Requirements for a cage that spaces one row of crossed rollers in a miniature slide, 8,000 a year:

- It holds ten rollers, 2 mm in diameter and 1.8 mm long, tilted alternately 45° up and 45° down.
- Seen from the fixed wall, with the moving bar behind the row, the main load presses the bar's right end down and lifts its left end. The two end rollers must be tilted to take it.
- The rollers run between two facing 90° grooves, which together form a 2 mm square standing on its corner. The flat faces beside the grooves are 0.8 mm apart.
- Datum: middle of the moving bar. Plates close the row at 16 mm to each side, and the cage shifts 1.5 mm either way against the bar.
- A second row runs parallel, 5.8 mm away. The channel's floor is 2.7 mm from the middle of the lower row, and a radius of 0.5 mm joins it to the fixed wall.
- The rollers must stay in the cage while it is handled. The filled, greased row is then pushed in from one end with up to 30 N and must not buckle.
- In service the cage carries no load.

Ten tilted pockets that must hold their rollers by a snap suit a moulding in PA6, which is tough and flexible enough, and 8,000 a year repay the mould.

The plates and the 1.5 mm shift allow 29 mm of length; the cage is 28.2 mm, with 0.4 mm spare at each end. It is 4.8 mm wide, 1 mm clear of the next row's cage and 0.3 mm clear of the floor, and 0.6 mm thick in the 0.8 mm gap. Its lower edge passes the radius at the floor by only 0.05 mm.

A flat strip this thin would buckle when pushed. A square spine of 1.8 mm runs along it inside the 2 mm square of the grooves and gives the webs the depth that the tilted pockets need, but it does not cure the buckling: the windows, 2.6 mm high, cut right through its 2.55 mm diagonal. Beside each window only two rails of 1.1 x 0.6 mm are left, with I = 2 x 1.1 x 0.6³ / 12 = 0.04 mm⁴. Between the flat faces, 0.1 mm off on either side, they cannot bow out. Outside the grooves, with 1000 MPa for moist PA6, 30 N buckles any free length over √(π² x 1000 x 0.04 / 30) = 3.6 mm. The row is therefore pushed in through a guide 30 mm long, with the same 0.8 mm gap and grooves that form a 2.1 mm square. It is held against the end of the slide, with the bar moved up to it, so that nowhere 3.6 mm of the row stands free. A steel blade 4 mm wide, 0.6 mm thick and 40 mm long pushes the row through the gap; with I = 4 x 0.6³ / 12 = 0.072 mm⁴ it buckles only at π² x 210000 x 0.072 / 40² = 93 N. Guide and blade are tools for assembly, and the cage's shape doesn't depend on them.

The windows are 1.9 mm long at a pitch of 2.75 mm, so a 2 mm roller has to snap through. Behind them the webs are hollowed to 2.1 mm at each roller's own tilt, which keeps it at 45° before it meets the grooves.

The model, in build123d:

```python
"""Roller cage. A strip with a square spine. The webs between its windows are hollowed to each roller's tilt, and hold it there.
The filled row is pushed into the slide through a guide, without which it buckles."""

from build123d import *

ROLLER_D = 2
ROLLERS, ROLLER_PITCH = 10, 2.75  # in a row
CAGE_L, CAGE_W, CAGE_T, CAGE_R = 28.2, 4.8, 0.6, 0.5
CAGE_RIB = 1.8  # a square spine that runs in the grooves, cut through at each window; it gives the nests their depth
WINDOW_L, WINDOW_W, NEST_D = 1.9, 2.6, 2.1  # a roller snaps through its window into a tilted nest
ROLLER_XS = [(i - (ROLLERS - 1) / 2) * ROLLER_PITCH for i in range(ROLLERS)]
ROLLER_TILTS = [-45 * (-1) ** i for i in range(ROLLERS)]  # the end rollers take the main load: seen from the fixed wall, the right one holds the bar up, the left one holds it down

with BuildPart() as nest:
    Cylinder(NEST_D / 2, ROLLER_D)
    Box(2 * NEST_D, NEST_D / 2, ROLLER_D, mode=Mode.INTERSECT)
with BuildPart() as cage:
    with BuildSketch(Plane.XZ):
        RectangleRounded(CAGE_L, CAGE_W, CAGE_R)
    extrude(amount=CAGE_T / 2, both=True)
    with BuildSketch(Plane.YZ):
        Rectangle(CAGE_RIB, CAGE_RIB, rotation=45)
    extrude(amount=CAGE_L / 2, both=True)
    with GridLocations(ROLLER_PITCH, 0, ROLLERS, 1):
        Box(WINDOW_L, CAGE_W, WINDOW_W, mode=Mode.SUBTRACT)
    with Locations(*[Pos(x, 0, 0) * Rot(tilt, 0, 0) for x, tilt in zip(ROLLER_XS, ROLLER_TILTS)]):
        add(nest.part, mode=Mode.SUBTRACT)

result = cage.part
```
